- Clamps the outer rings of a bearing pair in its housing, so that a vertical ball screw has no end play.
- Datum: the screw's axis, and the upper face of the outer ring.
- Outer ring 22 mm across, standing nominally 0.15 mm proud of the housing.
- Threads in the housing: four M3, 7 mm deep, at ±16 and ±9.
- Turning inside it: a spacer 12 mm across, then from 3 mm above the ring a lock nut 16 mm across.
- Room: ±29 mm across, 21 mm to the front, and a coupling 10.8 mm above the ring.
- Load: up to 310 N from the screw, pushing the ring out.
- Dry and enclosed. 300 a year.

It must press on the ring and touch nothing that turns. An 18 mm bore leaves a 2 mm wide edge on the 22 mm ring and clears the 16 mm nut by 1 mm all round. The nut begins inside the plate's thickness, so that gap matters.

The screws set the outline: 44 × 28 mm puts 5 to 6 mm of metal outside their centres. At 4 mm thickness the weakest section is beside the bore, 10 × 4 mm in all. Half the load on a 10 mm arm, from the ring's half to the screws, gives 155 × 10 = 1550 N mm, about 58 MPa, and each screw takes 78 N. Clamping adds to this, so the tightening torque is to be tested.

Where the ring stands its nominal 0.15 mm proud, a flat plate clamps it without a machined step. So I laser-cut it from 6061 and countersink the four holes in a jig. M3 × 10 screws then reach 6 mm into the housing.

The plate alone doesn't clamp every pair. A normal-class bearing of this size may be 0.12 mm under its nominal width, so two may be 0.24 mm short, and the ring then lies 0.09 mm below the housing and the screw has end play. So I have each pair measured in its seat, and brought up to about 0.15 mm proud with 16 × 22 mm shim rings under the plate. They clear the 12 mm spacer by 2 mm all round. The narrowest pair lacks 0.15 + 0.09 = 0.24 mm, so shim rings of 0.1 and 0.15 mm, singly or in twos, are enough. A pair of nominal width needs none, and the model is the plate alone.

The model, in CadQuery:

```python
"""Retainer. Clamps the outer rings of the 708 pair. Under it go shim rings 16 x 22, chosen to bring each pair to about 0.15 proud."""

import cadquery as cq

CLEARANCE = {3: 3.4, 4: 4.5, 5: 5.5, 6: 6.6}
COUNTERSINK = 2.24  # head of an ISO 10642 screw, in thread diameters
RETAINER_T, RETAINER_W, RETAINER_H, RETAINER_BORE, RETAINER_SCREWS = 4, 44, 28, 18, (32, 18)

retainer = (
    cq.Workplane("XY")
    .box(RETAINER_W, RETAINER_H, RETAINER_T, centered=(True, True, False))
    .edges("|Z")
    .fillet(3)
    .faces(">Z")
    .workplane()
    .hole(RETAINER_BORE)
    .rarray(*RETAINER_SCREWS, 2, 2)
    .cskHole(CLEARANCE[3], COUNTERSINK * 3, 90)
)

result = retainer
```
